When a prosthetic knee swings straight, a stop screw in its head meets a flat steel landing on the rear link, and this bumper takes the knock out of the contact. It sits under the screw's round foot, 15 mm across, from whose middle a 5 mm steel post stands out 3.65 mm. The landing is 17 mm across and is still tilted by about 3 degrees when the post meets it. The bumper must give a few tenths of a millimetre before the post lands; the post then carries the rest, up to 7.5 kN at worst. It works at every step, in sweat and rain. One goes into each of 500 knees a year.

A soft ring round the post does the cushioning and leaves the heavy load to steel. On its own the ring would see 7.5 kN on 157 mm², or 48 MPa, far too much for an elastomer.

The ring fills the foot, 15 mm outside and 5 mm inside, and is 4 mm high. That puts it 0.35 mm proud of the post. When the post lands, the tilt means the nearer edge has been squeezed by 0.35 + 7.5 × tan 3° = 0.74 mm, nearly a fifth of its height. I expect roughly 680 N by then, to be confirmed by test.

TPU stands wear, water and repeated squeezing. The ring is a plain slice with square ends, so it is cut from tube and glued to the foot, with no mould.

The model, in OpenSCAD:

```openscad
// Extension bumper.

$fn = 96;

STOP_PAD_D = 15;
STOP_PAD_L = 4;
STOP_POST = 5;

eps = 0.01;

outer = STOP_PAD_D;
inner = STOP_POST;
length = STOP_PAD_L;

difference() {
    cylinder(d = outer, h = length);
    translate([0, 0, -eps])
        cylinder(d = inner, h = length + 2 * eps);
}
```
